Eighteen AWG26 wires enter the dark optics hood of a spectrophotometer through an opening at the foot of its front wall, and the space around them must be closed against room light and dust. The opening is 16 mm wide and 14 mm high from the bench plate, with 3 mm radii in its upper corners, in 1.5 mm sheet; the wires cross it at right angles, centred 7 mm above the plate. They are laid in place from above before the hood is lowered over them, and the hood may come off again for service; 1,000 a year, indoors at 15 to 35 C.

The wires go in before the hood, so the seal is open at the top and the hood closes it. It is a 6 mm slab of black silicone, glued to the plate so that it stays there when the hood is lifted, with a 7 x 7 mm window for the bundle and a 1.5 mm slit from the window to the top edge, through which the wires are laid in one by one. At 18 mm wide it is squeezed by 2 mm in the 16 mm opening, or 11%, which is more than the slit's width and shuts it. At 15 mm high it is pressed down by 1 mm.

The upper corners have 4 mm radii, so the top starts only 18 - 8 = 10 mm wide and the sheet's edges slide over it. The 6 mm thickness leaves 2.25 mm on each side of the 1.5 mm wall, so the hood need not land exactly. The profile is constant through the thickness, so a water jet can cut it from sheet. A steel-rule die is not fit for it: the slit is only a quarter as wide as the sheet is thick, and its waste would jam between the rules.

The model, in OpenSCAD:

```openscad
// Cable seal. The wires are laid in through a slit, which the hood squeezes shut.
// Drawn lying flat: x across, y up from the plate, z along the wires.

$fn = 96;

FEED_W = 16;
FEED_H = 14;
SEAL_W = FEED_W + 2;
SEAL_H = FEED_H + 1;
SEAL_L = 6;
SEAL_R = 4;     // upper outer corners

HOLE = 7;       // width and height of the wire opening
HOLE_R_LOW = 3;
HOLE_R_TOP = 2.5;
SLIT_W = 1.5;

eps = 0.01;

module body() {
    hull() {
        translate([-SEAL_W / 2, 0])
            square([SEAL_W, SEAL_H - SEAL_R]);
        for (s = [-1, 1])
            translate([s * (SEAL_W / 2 - SEAL_R), SEAL_H - SEAL_R])
                circle(SEAL_R);
    }
}

module wire_opening() {
    translate([0, FEED_H / 2])
        hull()
            for (s = [-1, 1]) {
                translate([s * (HOLE / 2 - HOLE_R_LOW), -HOLE / 2 + HOLE_R_LOW])
                    circle(HOLE_R_LOW);
                translate([s * (HOLE / 2 - HOLE_R_TOP), HOLE / 2 - HOLE_R_TOP])
                    circle(HOLE_R_TOP);
            }
}

module slit() {
    translate([-SLIT_W / 2, FEED_H / 2])
        square([SLIT_W, SEAL_H - FEED_H / 2 + eps]);
}

linear_extrude(SEAL_L)
    difference() {
        body();
        wire_opening();
        slit();
    }
```
